Ten 18650 cells in an 18 V tool pack stand as five pairs in series. At each end of the chain, one conductor joins the two cells of the last pair and passes the pack's whole current to a lead.

- The two cells' centres are 19.4 mm apart, one above the other. Datum: the midpoint between them.
- The plus terminals are 6.6 mm across and stand 1.2 mm above the can's shoulder, which has a paper ring 0.3 mm thick on it.
- The lead is joined 22.5 mm above the datum, clear of the upper cell, whose edge is at 18.9 mm.
- Plastic posts, 8.4 mm across, stand 9.7 mm to the side of the datum. The pack's wall is about 1 mm beyond the cells' ends.
- 22 A at most. The cells must not be overheated when it is joined to them.
- Two per pack: 200,000 a year.

Resistance spot welding heats a cell only for milliseconds, and it works best on thin metal that conducts moderately. So this is 0.3 mm steel strip, bought nickel-plated, and stamped flat in one stroke.

The body is 8 × 27.4 mm. It covers both 6.6 mm terminals fully, and its sides stay 1.5 mm clear of the plastic posts.

A tab 5 mm wide carries on 11 mm past the body, to 24.7 mm above the midpoint. The lead is joined there, beyond the upper cell's edge, so soldering heat stays off the cell. On a plus end the tab passes over the can's shoulder, 0.9 mm above the paper ring.

Steel is the cheap choice and costs some heat. The 8.8 mm of tab up to the lead has about 0.8 mΩ, which makes 0.4 W at 22 A. Copper would run cooler, but is much harder to spot weld.

The part in FreeCAD (millimetres):

```python
"""End strip."""

import FreeCAD as App
import Part
from FreeCAD import Vector

CELL_PITCH = 19.4
STRIP_T, STRIP_WIDE, STRIP_TAB = 0.3, 8, 11


def upright_edges(shape):
    return [e for e in shape.Edges if abs(e.tangentAt(e.FirstParameter).z) > 0.99]


# Joins the ends of a pair of cells; its tab takes a lead.
strip_long = CELL_PITCH + STRIP_WIDE
strip = Part.makeBox(
    STRIP_WIDE, strip_long, STRIP_T, Vector(-STRIP_WIDE / 2, -strip_long / 2, 0)
)
strip = strip.makeFillet(1.5, upright_edges(strip))

tab = Part.makeBox(5, strip_long / 2 + STRIP_TAB, STRIP_T, Vector(-2.5, 0, 0))
tab = tab.makeFillet(1, [e for e in upright_edges(tab) if e.CenterOfMass.y > STRIP_TAB])

result = strip.fuse(tab).removeSplitter()
Part.show(result)
```
